- Job: join the narrow upper housing of a robot to its deck on the right, and close the gap between.
- Datum: on the floor, 100 mm ahead of the hull's middle; x left, y rear, z up.
- Length to close: y = −400 to 400.
- Deck: top at z = 637; M6 threads at x = −218, y = ±120 and ±370. Two 13 mm holes at x = −215, y = −211 and −19, must be covered. Screw heads begin at x = −241.
- Upper panels: inner face at x = −127.7, lower edge at z = 765. M5 screws from outside at z = 777, y = −270, −110, −40, 160 and 370. In front their upper edge rises from z = 778 at y = −400 to 818 at −322.
- Bonnet ribs inside: M6 screws at z = 736, y = −388 and −348.
- Radio inside: top edge at x = −151, z = 681.
- Load: 500 N down, a person leaning. Rain and spray. 40 a year.

The panels stand 90 mm further in than the deck's threads, so the skirt is one sheet with three parts: an upright behind the panels, a slope, and a flat foot. Two folds make it, and no weld.

I use 3.04 mm mild steel, laser-cut, bent at 4 mm and powder-coated. The slope steps out by 72 mm; 500 N there give 36 Nm on 800 × 3.04² / 6 = 1,230 mm³, or 29 MPa when the whole length shares it.

The upright reaches z = 789, so it laps the panels by 24 mm. Nobody can hold nuts inside, so its five M5 holes are sized for pressed-in nuts. The foot runs from x = −200 to −230: over both holes, and short of the screw heads. The slope begins at z = 715, which keeps it outside the radio's edge.

The upper front corner is cut off at the panels' own slope, so that it stays hidden behind them.

The model, in FreeCAD:

```python
"""Skirt right."""

import math
import FreeCAD as App
import Part
from FreeCAD import Vector

X = Vector(1, 0, 0)
Y = Vector(0, 1, 0)
Z = Vector(0, 0, 1)
T2 = 2.28
T3 = 3.04
DECK = 637
BODY_X = 130
BODY_REAR = 400
BODY_LOW = 765
SKIRT_X, SKIRT_KNEE, SKIRT_FRONT = 200, 715, -400
CLEARANCE = {4: 4.5, 5: 5.5, 6: 6.6, 8: 9, 10: 11, 12: 13.5}
CLINCH = {5: (6.4, 8.7, 2), 6: (8.7, 11, 4)}  # shank, body and height of a self-clinching nut


def mirrored(p):
    return Vector(-p.x, p.y, p.z)


def rod(a, b, d):
    return Part.makeCylinder(d / 2, (b - a).Length, a, b - a)


def flipped(screws):
    """The same set on the other side of the robot."""
    d, length, points, way = screws
    return d, length, [mirrored(p) for p in points], mirrored(way)


def cleared(screws):
    d, length, points, way = screws
    return [rod(p + way * 0.5, p - way * length, CLEARANCE[d]) for p in points]


def clinched(screws):
    """Holes for the shanks of self-clinching nuts."""
    d, length, points, way = screws
    return [rod(p, p - way * length, CLINCH[d][0]) for p in points]


def bent_edges(points):
    """Lines joined by arcs, each arc given by its start, middle and end."""
    edges = []
    for k in range(0, len(points) - 1, 3):
        edges.append(Part.LineSegment(points[k], points[k + 1]).toShape())
        if k + 3 < len(points):
            edges.append(Part.Arc(points[k + 1], points[k + 2], points[k + 3]).toShape())
    return edges


def folded_strip(profile, length, t, r):
    """Folded sheet of thickness t behind the profile, with inside radius r, extruded along Y."""
    front, back = [profile[0]], [profile[0] + X * t]
    for before, a, after in zip(profile, profile[1:], profile[2:]):
        u, v = (a - before).normalize(), (after - a).normalize()
        half = u.getAngle(v) / 2
        setback = r * math.tan(half)
        inward = (v - u).normalize()
        centre = a + inward * (r / math.cos(half))
        for p in (a - u * setback, centre - inward * r, a + v * setback):
            front.append(p)
            back.append(centre + (p - centre) * ((r + t) / r))
    front.append(profile[-1])
    back.append(profile[-1] - Z * t)
    edges = bent_edges(front)
    edges.append(Part.LineSegment(front[-1], back[-1]).toShape())
    edges += bent_edges(back[::-1])
    edges.append(Part.LineSegment(back[0], front[0]).toShape())
    return Part.Face(Part.Wire(edges)).extrude(Y * length)


# diameter, length, points under the heads, and the way the heads face
SKIRT_SCREWS = (6, 10, [Vector(SKIRT_X + 18, y, DECK + T3) for y in (-370, -120, 120, 370)], Z)
BODY_SCREWS = (5, 8, [Vector(BODY_X, y, BODY_LOW + 12) for y in (-40, 160, 370)], X)
CHEEK_BODY_SCREWS = (5, 8, [Vector(BODY_X, y, BODY_LOW + 12) for y in (-270, -110)], X)
BONNET_SCREWS = (6, 12, [Vector(BODY_X - T2, y, 736) for y in (-388, -348)], X)
side = -1

x = BODY_X - T2
profile = [Vector(side * u, SKIRT_FRONT, z) for u, z in ((x, BODY_LOW + 24), (x, SKIRT_KNEE), (SKIRT_X, DECK + T3), (SKIRT_X + 30, DECK + T3))]
skirt = folded_strip(profile, BODY_REAR - SKIRT_FRONT, T3, 4)

corner = [(SKIRT_FRONT, BODY_LOW + 6), (SKIRT_FRONT + 36, BODY_LOW + 24), (SKIRT_FRONT, BODY_LOW + 24)]
corner = Part.makePolygon([Vector(-BODY_X, y, z) for y, z in corner + corner[:1]])
skirt = skirt.cut(Part.Face(corner).extrude(X * (2 * BODY_X)))

holes = cleared(flipped(SKIRT_SCREWS)) + cleared(flipped(BONNET_SCREWS))
holes += clinched(flipped(BODY_SCREWS)) + clinched(flipped(CHEEK_BODY_SCREWS))
skirt = skirt.cut(holes)

result = skirt
Part.show(result)
```
